This is the hollow core of a removable SDS-plus chuck. It guides and turns the bit and plugs into the hammer's spindle. Positions are from the floor of the slot across the spindle's end.
- Spindle: 18 mm bore, free for 30 mm; slot 19.2 mm wide, 4 mm deep; four 6 mm balls, 15 mm behind and 90° apart, two of them in line with the slot, enter the bore by 1.5 mm.
- Shank: 10 mm, with two open grooves 3.1 mm wide, 6.9 mm across their bottoms.
- Two 6.5 mm balls, at 90° to these, lock it 29.5 mm ahead, centred 6.75 mm off the axis. They run 4 mm rearward and rise, but never drop through.
- Sliding parts have 20.3 mm holes with flats 17.3 mm apart; one must reach the balls.
- A plate stops 4.5 mm ahead. Snap rings of 2 mm wire, for a 20 mm shaft, sit at 6.85, 47.6 and 51.75 mm.
- A cap seals on the front end, at 56 mm.
- A 10 mm anvil enters from the rear and strikes the bit.
- Loads: 30 N·m, 500 N pull, 3 J blows.
- 60,000 a year.

Balls and keys need a hard skin and the blows a tough core, so the body is 16MnCr5, case-hardened. At this volume a cold-forged hollow blank saves most of the boring.

The bore is broached to 10.1 mm, leaving two keys 3 mm wide and 25 mm long. With 1.2 mm of flank they see about 119 MPa at 30 N·m. Keys prevent honing, so the bore carries its play from the start.

The ball slots end in a 3.35 mm radius that narrows toward the bore, which keeps the balls in. Flats 17 mm apart let the sliding plate reach them.

A 24 mm collar, with flats 19 mm apart, fills the spindle's slot and takes the drive. Behind it the stub is ground to 17.97 mm, with a relief groove for the wheel. Four 118° drill points, 2 mm deep, receive the spindle's balls and leave 1.7 mm of wall over the 10.5 mm anvil bore.

CAD program (CadQuery, mm):

```python
"""Body, along z from its front face rearward; the floor of the spindle's slot, the brief's datum, is at z = 56."""

from math import radians, sqrt, tan
import cadquery as cq

LENGTH = 87.5
STROKE = 8  # of the chuck's sliding sleeves; here it only sets the run of the balls
EDGE = 0.5
BORE_D, MOUTH = 10.1, 0.8  # as broached: the quench may close it by up to 0.08
KEY_W, KEY_GAP, KEY_Z, KEY_L, KEY_LEAD = 3, 7.1, 15.5, 25, 1.5
BALL_D = 6.5
BALL_Z = 26.5
BALL_RUN = STROKE / 2  # rearward, after which a ball can rise
SLOT_R, SLOT_Y = 3.35, 6.85  # the slot narrows inward, so that the ball cannot drop through
STUB_D, STUB_CHAMFER = 17.97, 0.5  # 18 f7
DRIVE_FLATS = 19
DIMPLES, DIMPLE_POINT, DIMPLE_DEPTH, DIMPLE_Z = 4, 118, 2, 71  # drill points: a ball sinks 1.5, and has 0.3 of play each way when locked
ANVIL_D, DRILL_POINT = 10.5, 140  # the hammer's anvil reaches the bit through this bore
BODY_L, BODY_D, FLATS = 83, 20, 17
COLLAR_D, COLLAR_Z, COLLAR_END = 24, 51.5, 56  # meets the floor of the spindle's slot
RELIEF_DEPTH = 0.3  # run-out for the grinding wheel
SNAP_WIRE = 2
GROOVE_R = 1.1
END_PLAY = 0.15  # of a plate behind its snap ring
WASHER_T = 2
SUPPORT_T = 1.2
CAP_L = 12.5
SEAM = 0.2
COVE_L = 1.2
BODY_X = LENGTH - BODY_L
RELEASE_X = CAP_L + SEAM
WASHER_X = RELEASE_X + COVE_L - SNAP_WIRE - END_PLAY - WASHER_T
SUPPORT_X = BODY_X + COLLAR_Z - SUPPORT_T
SNAP_Z = [x - SNAP_WIRE / 2 - BODY_X for x in (WASHER_X, RELEASE_X + COVE_L, SUPPORT_X - END_PLAY)]  # a ring ahead of each
GROOVES = [(BODY_D - SNAP_WIRE, z) for z in SNAP_Z]  # root diameter, place
RELIEF = (STUB_D - 2 * RELIEF_DEPTH, COLLAR_END + GROOVE_R)


def keyed_bore():
    """The bore for the shank, with its two keys."""
    x = (KEY_GAP + BORE_D) / 2
    return cq.Sketch().circle(BORE_D / 2).push([(x, 0), (-x, 0)]).rect(BORE_D, KEY_W, mode="s")


def ball_slot():
    """Straight walls on a round bottom, open toward +y."""
    plane = cq.Workplane("XZ", origin=(0, SLOT_Y, 0))
    top, mid = BALL_Z + BALL_RUN, SLOT_R * sqrt(0.5)
    walls = (
        plane.center(0, BALL_Z + BALL_RUN / 2)
        .slot2D(BALL_RUN + 2 * SLOT_R, 2 * SLOT_R, 90)
        .extrude(-BALL_D)
    )
    bottom = (
        plane.moveTo(0, BALL_Z - SLOT_R)
        .threePointArc((mid, BALL_Z - mid), (SLOT_R, BALL_Z))
        .lineTo(SLOT_R, top)
        .threePointArc((mid, top + mid), (0, top + SLOT_R))
        .close()
        .revolve(180, (0, 0, 0), (0, -1, 0))
    )
    return walls.union(bottom)


r, collar, stub, bore, anvil, key = (d / 2 for d in (BODY_D, COLLAR_D, STUB_D, BORE_D, ANVIL_D, KEY_GAP))
key_end, point = KEY_Z + KEY_L, (anvil - key) / tan(radians(DRILL_POINT / 2))
outline = [
    (bore + MOUTH, 0), (r - EDGE, 0), (r, EDGE), (r, COLLAR_Z),
    (collar - EDGE, COLLAR_Z), (collar, COLLAR_Z + EDGE), (collar, COLLAR_END - EDGE), (collar - EDGE, COLLAR_END),
    (stub, COLLAR_END), (stub, BODY_L - STUB_CHAMFER), (stub - STUB_CHAMFER, BODY_L),
    (anvil + MOUTH, BODY_L), (anvil, BODY_L - MOUTH), (anvil, key_end + point),
    (key, key_end), (key, KEY_Z), (bore, KEY_Z - KEY_LEAD), (bore, MOUTH),
]
section = (
    cq.Sketch()
    .polygon(outline + outline[:1])
    .push([(root / 2 + GROOVE_R, z) for root, z in (*GROOVES, RELIEF)])
    .circle(GROOVE_R, mode="s")
)
body = cq.Workplane("XZ").placeSketch(section).revolve(360, (0, 0, 0), (0, 1, 0))
body = body.cut(cq.Workplane("XY").placeSketch(keyed_bore()).extrude(BODY_L))

# flats, which let the holding plate reach the balls
body = body.cut(cq.Workplane("XY").rarray(1, FLATS + BODY_D, 1, 2).rect(BODY_D, BODY_D).extrude(COLLAR_Z))

# flats on the collar, which take the drive
body = body.cut(cq.Workplane("XY").rarray(1, DRIVE_FLATS + COLLAR_D, 1, 2).rect(COLLAR_D, COLLAR_D).extrude(COLLAR_END))

# slots for the bit's balls, and dimples for the spindle's
slot = ball_slot()
body = body.cut(slot).cut(slot.rotate((0, 0, 0), (0, 0, 1), 180))
dimple = cq.Solid.makeCone(
    DIMPLE_DEPTH * tan(radians(DIMPLE_POINT / 2)), 0, DIMPLE_DEPTH, cq.Vector(0, 0, DIMPLE_Z), cq.Vector(-1, 0, 0)
)
body = body.cut(cq.Workplane("XY").polarArray(stub, 0, 360, DIMPLES).eachpoint(lambda loc: dimple.moved(loc)))

result = body
```
